Over the crop tunnel of a field robot, 30 a year, lies a floor that keeps off most of the spray from below, drains at its edges and carries the electrics, each unit sealed in itself. From the robot's middle, x across and y along, it rests on rails at x ±355 and ±707 with M6 at y ±320, whose nuts may lie 2 mm off, between cross-beams at y ±356 and body skins at x ±733. It carries two 29 kg battery drawers on angles with M6 at x ±320 and ±670, y ±170, and x ±405 and ±585, y ±148; four servo drives at (±460, ±282), M5 on 120 × 120, which must lose heat; a distributor, M5 at (±95, 200); a brake chopper, M5 on 210 × 50 round (0, 300); control mounts, M5 at x ±160, y −270 and −30; two service panels, M6 at (544, 232 and 332) and opposite; a 30 mm tool socket at (−45, 128); and M5 cable clips and tray posts.

The drives' heat settles the material. One aluminium plate takes all four and spreads their losses over a square metre, with its underside in open air; steel would conduct far worse and weigh nearly three times as much. I use 5052-H32, 3 mm thick, laser-cut and anodised against spray.

Several smaller floors would need seams above the crop. A single plate of 1,454 × 704 mm has none, and can be fitted out on a bench and lowered in complete. It clears each beam by 4 mm and each skin by 6.5. These gaps are open: they drain the floor, but some spray comes up through them, so nothing unsealed may stand on it.

The batteries' angles reach from the inner rail almost to the outer one, so they stiffen the plate where the weight is. The eight frame holes are 10 mm for M6 screws, which gives the 2 mm of play. Units are screwed from below through clearance holes; clips and panels get pressed-in nuts, because they are screwed from above.

The model, in build123d:

```python
"""Deck. Tunnel liner and battery floors in one plate, which also takes the drives' heat."""

import math
from build123d import *

CLEAR = {3: 3.4, 4: 4.5, 5: 5.5, 6: 6.6, 8: 9, 10: 11, 12: 13.5}  # ISO 273 medium
CLINCH_NUT = {4: (5.4, 7.9, 2), 5: (6.4, 8.7, 2), 6: (8.7, 11, 4)}  # self-clinching: hole, body, height
SKIN = 1.5  # sheet and inside bend radius
POD_OUT = 735
SHELL_GAP = 6.5  # a side, between the welded shell and the welded frame
GROMMET_YS = {"safe": -262, "logic": -85, "left pack": 45, "main": 88, "right pack": 238}
BEAM_W = 80
BEAM_Y = 396
RAIL_W = 40
INNER_X, OUTER_X = 355, POD_OUT - SKIN - SHELL_GAP - RAIL_W / 2
FRAME_HOLE = 10
DECK_T, DECK_HALF, DECK_END, DECK_SCREW_Y = 3, BEAM_Y - BEAM_W / 2 - 4, POD_OUT - SKIN - SHELL_GAP, 320
DRAWER_HALF = 173
RUNNER_DEEP = 19
SLIDE_T = 4
SLIDE_FROM = 305
SLIDE_TO = 685
SLIDE_Y, SLIDE_FEET = DRAWER_HALF + RUNNER_DEEP + SLIDE_T, ((-175, 26), (-90, 48), (90, 48), (175, 26))  # from the middle of its heel
DRIVE_AT = (460, 282)
DRIVE_FEET = (120, 120)
DRIVE_SOCKETS = {"wheel motor": (0, 45, 18), "brake": (-22, 45, 12), "wheel encoder": (22, 45, 14), "steering motor": (48, 20, 16), "steering encoder": (48, 45, 14),
                 "ring encoder": (-48, 20, 12), "supply": (0, -10, 22), "bus in": (-22, -45, 14), "bus out": (22, -45, 14), "safe in": (-48, -20, 16), "safe out": (48, -32, 16)}
PANEL_AT = (560, 282)
PANEL_SCREWS = ((-16, -50), (-16, 50))
RACK_Y = -150
RACK_MOUNTS = (320, 240)
CHOPPER_AT = (0, 300)
CHOPPER_FEET = (210, 50)
SPLITTER_AT = (0, 200)
SPLITTER_FEET = (190, 0)
TOOL_SOCKET_AT, TOOL_SOCKET_THREAD = (-45, 128), 30
P_CLIP_REACH = 8.5
SIGNAL_D, SUPPLY_D, PAIR_D = 6, 12, 19  # a signal cable; a drive's supply, or two signal cables; two cores
DUCT_FEET = [(k * x, y) for k in (1, -1) for x, y in ((240, -288), (238, -25), (240, 288), (160, 260))]
GAP_Y, SUPPLY_X, LINK_X, LINK_Y, ARM_X, FINGER_X, RISER_X, EDGE_X = 205, 252, 273, 240, 330, 140, 202, 698  # lanes
SUPPLY_Y = DRIVE_AT[1] + DRIVE_SOCKETS["supply"][1]
RUNS = {  # each straight run: what it lies on, the clips' size, the way that their legs point, and their places
    "main": ("deck", PAIR_D, 90, [(x, GROMMET_YS["main"]) for x in (630, 400, 85)]),
    "left pack": ("deck", PAIR_D, -90, [(x, GROMMET_YS["left pack"]) for x in (630, 400, 130, -130, -400, -630)]),
    "left isolator": ("deck", PAIR_D, 0, [(-EDGE_X, -115)]),
    "logic": ("deck", PAIR_D, 90, [(x, GROMMET_YS["logic"]) for x in (630, 440, 250)]),
    "tool": ("deck", PAIR_D, 90, [(x, -GROMMET_YS["logic"]) for x in (-630, -400, -155)]),
    "safe": ("deck", SIGNAL_D, -90, [(x, 346) for x in (320, 135, -135, -320)]),
    "right panel": ("duct", SUPPLY_D, 180, [(RISER_X, 40)]),
    "left panel": ("deck", SUPPLY_D, 180, [(-RISER_X, -140)]),
    "rack": ("rack", SUPPLY_D, -90, [(-130, -19), (-60, -19)]),
    "left bus": ("duct", SIGNAL_D, 90, [(35, 12), (-165, 12)]),
    "tool switch": ("duct", SIGNAL_D, 180, [(100, 40)]),
    "roof": ("duct", SUPPLY_D, 0, [(FINGER_X, 300), (FINGER_X, 30)]),
    "radio": ("duct", SUPPLY_D, 180, [(-FINGER_X, 300), (-FINGER_X, 62)]),
    "shelf": ("shelf", SUPPLY_D, 180, [(60, -98), (60, -20)]),
    **{(name, k): run for k, s in enumerate((1, -1)) for name, run in {
        "panel": ("deck", SUPPLY_D, 90 - 90 * s, [(s * 584, s * 280)]),
        "panel gap": ("deck", SUPPLY_D, 90 * s, [(s * 320, s * GAP_Y)]),
        "bus": ("deck", SIGNAL_D, -90 * s, [(s * x, -s * GAP_Y) for x in (240, 320)]),
        "pack bus": ("panel", SIGNAL_D, 90 * s, [(s * 578, s * 222)]),
        "supply": ("duct", SUPPLY_D, 90 + 90 * s, [(s * SUPPLY_X, y) for y in (70, -150)]),
        "front supply": ("duct", SUPPLY_D, -90, [(s * ARM_X, -SUPPLY_Y)]),
        "rear supply": ("duct", SUPPLY_D, 90, [(s * ARM_X, SUPPLY_Y)]),
        "link out": ("duct", SUPPLY_D, 90 * s, [(s * ARM_X, -s * LINK_Y)]),
        "link": ("duct", SUPPLY_D, 90 - 90 * s, [(s * LINK_X, s * y) for y in (-120, 120)]),
        "link in": ("duct", SUPPLY_D, -90 * s, [(s * ARM_X, s * LINK_Y)])}.items()}}


def polar(r, angle):
    return r * math.cos(math.radians(angle)), r * math.sin(math.radians(angle))


def corners_of(size, at=(0, 0)):
    """The corners of a rectangle; two points if one side is 0."""
    return sorted({(at[0] + i * size[0] / 2, at[1] + j * size[1] / 2) for i in (-1, 1) for j in (-1, 1)})


def both_sides(points):
    return [(k * x, k * y) for k in (1, -1) for x, y in points]


def discs(points, d, plane=Plane.XY):
    with BuildSketch(plane) as circles:
        with Locations(*points):
            Circle(d / 2)
    return circles.sketch


def clip_screws(base, origin=(0, 0)):
    """Where the screws of the P-clips on that base stand, from the origin."""
    return [tuple(Vector(p) + Vector(polar(d / 2 + P_CLIP_REACH, turn)) - Vector(origin))[:2] for on, d, turn, places in RUNS.values() if on == base for p in places]


DECK_SCREWS = [p for x in (INNER_X, OUTER_X) for p in corners_of((2 * x, 2 * DECK_SCREW_Y))]
SLIDE_X = (SLIDE_FROM + SLIDE_TO) / 2
SLIDE_SCREWS = both_sides([(SLIDE_X + x, k * (SLIDE_Y - y)) for k in (-1, 1) for x, y in SLIDE_FEET])
PANEL_FIXINGS = both_sides([(PANEL_AT[0] + x, PANEL_AT[1] + y) for x, y in PANEL_SCREWS])
DRIVE_SCREWS = both_sides([p for end in (-1, 1) for p in corners_of(DRIVE_FEET, (DRIVE_AT[0], end * DRIVE_AT[1]))])
MOUNTS = corners_of(RACK_MOUNTS, (0, RACK_Y))
DECK_UNIT_SCREWS = DRIVE_SCREWS + corners_of(SPLITTER_FEET, SPLITTER_AT) + corners_of(CHOPPER_FEET, CHOPPER_AT) + MOUNTS + DUCT_FEET

with BuildPart() as deck:
    with BuildSketch():
        RectangleRounded(2 * DECK_END, 2 * DECK_HALF, 4 * DECK_T)
    extrude(amount=DECK_T)
    for points, d in ((DECK_SCREWS, FRAME_HOLE), (SLIDE_SCREWS, CLEAR[6]), (PANEL_FIXINGS, CLINCH_NUT[6][0]), (clip_screws("deck"), CLINCH_NUT[5][0]), (DECK_UNIT_SCREWS, CLEAR[5]),
                      ([TOOL_SOCKET_AT], TOOL_SOCKET_THREAD + 0.3)):
        extrude(discs(points, d), DECK_T, mode=Mode.SUBTRACT)

result = deck.part
```
